Behind the liquid in a robot's tank is a pump room whose open end needs a stiff border, to hold the thin skin in shape and to take a removable cover. From the centre plane and the inside of the floor, the 2 mm stainless skin is 336 wide and 221 high inside, with 2.5 mm radii in the lower corners; the cover has six 6 mm holes at ±158 and heights 23, 113 and 203. The pump, which slides straight out for service, has its lowest point at 7, a valve's nut reaches up to 200, and other fittings reach 138 to either side; a hand may strike the cover's stop button with 200 N, it is wet, and 30 are needed a year.

Every millimetre of border is taken from the way out for the pump, so each side is only as wide as its job allows.

The sides are 20 mm wide, with the screws in their middle. That leaves a window 296 mm wide, 10 mm clear of the fittings on each side. The top strip is also 20 mm, and its lower edge, at 201, clears the valve's nut by 1 mm. The sill is just 6 mm high, so the pump slides out over it with 1 mm to spare.

The plate is 5 mm 304, against the skin's 2. It stiffens the open end and gives the M5 screws one diameter of thread, so no nuts are needed inside. A blow of 200 N on the button presses the cover onto the frame, so the screws do not carry it.

I cut it by laser and tap the six holes after welding, when heat can no longer distort the threads. The window's corners have a 6 mm radius.

The part in CadQuery (millimetres):

```python
"""Rear frame. x runs across from the centre plane and y runs up; the inside of the tank's floor lies at y = 327."""

import cadquery as cq

SIDES = (-1, 1)
TANK_OUT = 170
TANK_Z = (325, 550)
SKIN = 2
SKIN_R = 2.5
ROOF_Z = TANK_Z[1]
REAR_FRAME_T = 5
REAR_FRAME_W = 20
SILL_H = 6
COVER_BOLTS = [(s * 158, z) for s in SIDES for z in (350, 440, 530)]

TANK_IN, TANK_FLOOR, TANK_CEILING = TANK_OUT - SKIN, TANK_Z[0] + SKIN, ROOF_Z - SKIN

window = (
    cq.Workplane("XY", origin=(0, TANK_FLOOR + SILL_H, 0))
    .box(
        2 * (TANK_IN - REAR_FRAME_W),
        TANK_CEILING - REAR_FRAME_W - (TANK_FLOOR + SILL_H),
        REAR_FRAME_T,
        centered=(True, False, False),
    )
    .edges("|Z")
    .fillet(6)
)

rear = (
    cq.Workplane("XY", origin=(0, TANK_FLOOR, 0))
    .box(2 * TANK_IN, TANK_CEILING - TANK_FLOOR, REAR_FRAME_T, centered=(True, False, False))
    .edges("|Z and <Y")
    .fillet(SKIN_R)
    .cut(window)
    .faces(">Z")
    .workplane(origin=(0, 0, 0))
    .pushPoints(COVER_BOLTS)
    .hole(5)
)

result = rear
```
